- Job: protect the encoder at the rear of a servo motor and carry its signal receptacle.
- Datum: the bracket's rear face on the shaft axis; z rearward, y up, x right seen from behind; mm.
- Bracket: flat face 108 across; pilot 73.92 across, 2.5 high, with a 74 × 1.5 O-ring round it; blind M3 threads at radius 48.5, on the four diagonals.
- Inside: four screw heads on the diagonals reach radius 36.1 up to z 6.5; posts reach radius 35.5 up to z 16; encoder and wires reach radius 34.5 up to z 41.
- Receptacle: faces up, centred at x −18, z 35, seat at y 42; flange 22 square, M2.5 screws 16 square, body 13 across below the seat. Eight wires pass inward.
- Environment: IP65, about 100 °C, knocks during installation.
- Quantity: 20,000 a year.

The cover combines a deep round cup with a square seat on its side. Die casting in A380 gives both at this volume, with a slide for the receptacle's block. The faces that seal are then machined.

The cup is about 80 mm across, narrows by 1° for release and has a 3 mm end wall. Its room ends at z 43, which leaves 2 mm behind the wires. The flange is 4 mm thick, and four lugs carry it out to the screws, which stand outside the O-ring.

The bore fits the pilot with 0.08 mm play. At its mouth a recess of 78.2 mm, 1.15 deep, squeezes the 1.5 mm cord by 23%. The block is as wide as the receptacle's flange. A 14 mm pocket clears the receptacle's body and opens into the cup for the wires; the M2.5 threads beside it are 4.8 mm deep.

The part in build123d (millimetres):

```python
"""Encoder cover."""

import functools
import math
from build123d import *

STOCK = 0.6  # left on cast faces that are machined
DRAFT = 1
CORE_DRAFT = 2
PITCH = {2.5: 0.45, 3: 0.5, 4: 0.7, 5: 0.8, 6: 1}
CLEAR = {2.5: 2.9, 3: 3.4, 4: 4.5, 6: 6.6, 8: 9}
ORING_GLAND = 1.15
COVER_PILOT_D = 74
COVER_PILOT_H = 2.5
COVER_D, COVER_L, COVER_WALL = 80, 46, 3
COVER_FLANGE_D, COVER_FLANGE_T, COVER_SCREW_R, COVER_LUG_W = 86, 4, 48.5, 9
COVER_GLAND_D = 78.2
BLOCK_X, BLOCK_W, BLOCK_H = -18, 22, 42
BLOCK_MID = COVER_L - BLOCK_W / 2
BLOCK_POCKET_D, BLOCK_TAP = 14, 4.8
SIGNAL_SCREWS = 16
DIAGONALS = (45, 135, 225, 315)


def turned(point, angle):
    c, s = math.cos(math.radians(angle)), math.sin(math.radians(angle))
    return (point[0] * c - point[1] * s, point[0] * s + point[1] * c, *point[2:])


def around(radius, angles):
    return [turned((radius, 0), angle) for angle in angles]


def corners(width, length):
    return [(x * width / 2, y * length / 2) for x, y in ((-1, -1), (1, -1), (1, 1), (-1, 1))]


def level(z):
    """The plane across the shaft at z, facing the rear."""
    return Plane.XY.offset(z)


def roof(height, x=0, z=0):
    """The plane of a seat on top of the motor, facing up; its y points to the front."""
    return Plane((x, height, z), x_dir=(1, 0, 0), z_dir=(0, 1, 0))


def slope(depth, angle=DRAFT):
    return depth * math.tan(math.radians(angle))


def outline(points, plane=Plane.XY):
    """A face through corners (x, y), or (x, y, radius) where they are rounded."""
    with BuildSketch(plane) as face:
        Polygon(*[p[:2] for p in points], align=None)
        for x, y, radius in (p for p in points if len(p) == 3):
            fillet(face.vertices().sort_by_distance((x, y, 0))[0], radius)
    return face.sketch


def half_section(*points):
    """A half section through (r, z), to revolve."""
    return outline(points, Plane.XZ)


def drill_depth(thread, depth):
    """How far the tap drill's full diameter goes under a thread of that depth."""
    return depth + 2 * PITCH[thread]


@functools.cache
def tapped(thread, depth):
    """A blind tapped hole down from z = 0, with its drill's point."""
    core, floor = (thread - PITCH[thread]) / 2, drill_depth(thread, depth)
    with BuildPart() as hole:
        revolve(half_section((0, 0), (thread / 2, 0), (thread / 2, -depth), (core, -depth), (core, -floor), (0, -floor - slope(core, 20))), Axis.Z)
    return hole.part


@functools.cache
def drilled(diameter, depth):
    """A plain hole down from z = 0."""
    with BuildPart() as hole:
        Cylinder(diameter / 2, depth, align=(Align.CENTER, Align.CENTER, Align.MAX))
    return hole.part


def holes(hole, plane, points):
    return [plane.location * Pos(x, y) * hole for x, y in points]


@functools.cache
def encoder_cover_outside():
    top = BLOCK_H + STOCK
    with BuildPart() as body:
        with BuildSketch(level(-STOCK)) as flange:
            Circle(COVER_FLANGE_D / 2)
            with PolarLocations(COVER_SCREW_R - 5, 4, DIAGONALS[0]):
                SlotCenterToCenter(10, COVER_LUG_W)
            fillet([v for v in flange.vertices() if abs(math.hypot(v.X, v.Y) - COVER_FLANGE_D / 2) < 0.01 and abs(v.Y) > 1], 2)
        extrude(amount=COVER_FLANGE_T + STOCK, taper=CORE_DRAFT)
        revolve(half_section((0, COVER_FLANGE_T), (COVER_D / 2 + 1, COVER_FLANGE_T), (COVER_D / 2, COVER_FLANGE_T + 1, 1), (COVER_D / 2 - slope(COVER_L), COVER_L, 3), (0, COVER_L)), Axis.Z)
        with BuildSketch(roof(15, BLOCK_X, BLOCK_MID)):  # the connector's block narrows upward and to the rear
            lean, rise = slope(BLOCK_W), slope(top - 15)
            add(outline([(-BLOCK_W / 2, -BLOCK_W / 2), (BLOCK_W / 2, -BLOCK_W / 2), (BLOCK_W / 2 + lean, BLOCK_W / 2 + rise), (-BLOCK_W / 2 - lean, BLOCK_W / 2 + rise)]))
        with BuildSketch(roof(top, BLOCK_X, BLOCK_MID)):
            add(outline([(-BLOCK_W / 2, -BLOCK_W / 2), (BLOCK_W / 2, -BLOCK_W / 2), (BLOCK_W / 2 + lean * BLOCK_W / (BLOCK_W + rise), BLOCK_W / 2),
                         (-BLOCK_W / 2 - lean * BLOCK_W / (BLOCK_W + rise), BLOCK_W / 2)]))
        loft(ruled=True)
    return body.part


@functools.cache
def encoder_cover_room():
    mouth, end = COVER_PILOT_D / 2 - 0.4, COVER_L - COVER_WALL
    with BuildPart() as room:
        revolve(half_section((0, -STOCK), (mouth, -STOCK), (mouth - slope(end), end, 1.5), (0, end)), Axis.Z)
    return room.part


@functools.cache
def encoder_cover_pocket():
    with BuildPart() as pocket:
        with BuildSketch(roof(BLOCK_H + STOCK, BLOCK_X, BLOCK_MID)):
            Circle(BLOCK_POCKET_D / 2)
        extrude(amount=-20, taper=CORE_DRAFT)
    return pocket.part


@functools.cache
def encoder_cover_casting():
    with BuildPart() as casting:
        add(encoder_cover_outside())
        add(encoder_cover_room(), mode=Mode.SUBTRACT)
        add(encoder_cover_pocket(), mode=Mode.SUBTRACT)
    return casting.part


pilot, gland = COVER_PILOT_D / 2, COVER_GLAND_D / 2
with BuildPart() as cover:
    add(encoder_cover_casting())
    revolve(half_section((0, -1), (60, -1), (60, 0), (gland, 0), (gland, ORING_GLAND), (pilot + 0.3, ORING_GLAND), (pilot, ORING_GLAND + 0.3), (pilot, COVER_PILOT_H + 1), (0, COVER_PILOT_H + 1)),
            Axis.Z, mode=Mode.SUBTRACT)
    with BuildSketch(roof(BLOCK_H, BLOCK_X, BLOCK_MID)):
        Rectangle(BLOCK_W + 2, BLOCK_W + 2)
    extrude(amount=2, mode=Mode.SUBTRACT)
    add(holes(drilled(CLEAR[3], COVER_FLANGE_T), level(COVER_FLANGE_T), around(COVER_SCREW_R, DIAGONALS)), mode=Mode.SUBTRACT)
    add(holes(tapped(2.5, BLOCK_TAP), roof(BLOCK_H, BLOCK_X, BLOCK_MID), corners(SIGNAL_SCREWS, SIGNAL_SCREWS)), mode=Mode.SUBTRACT)

result = cover.part
```
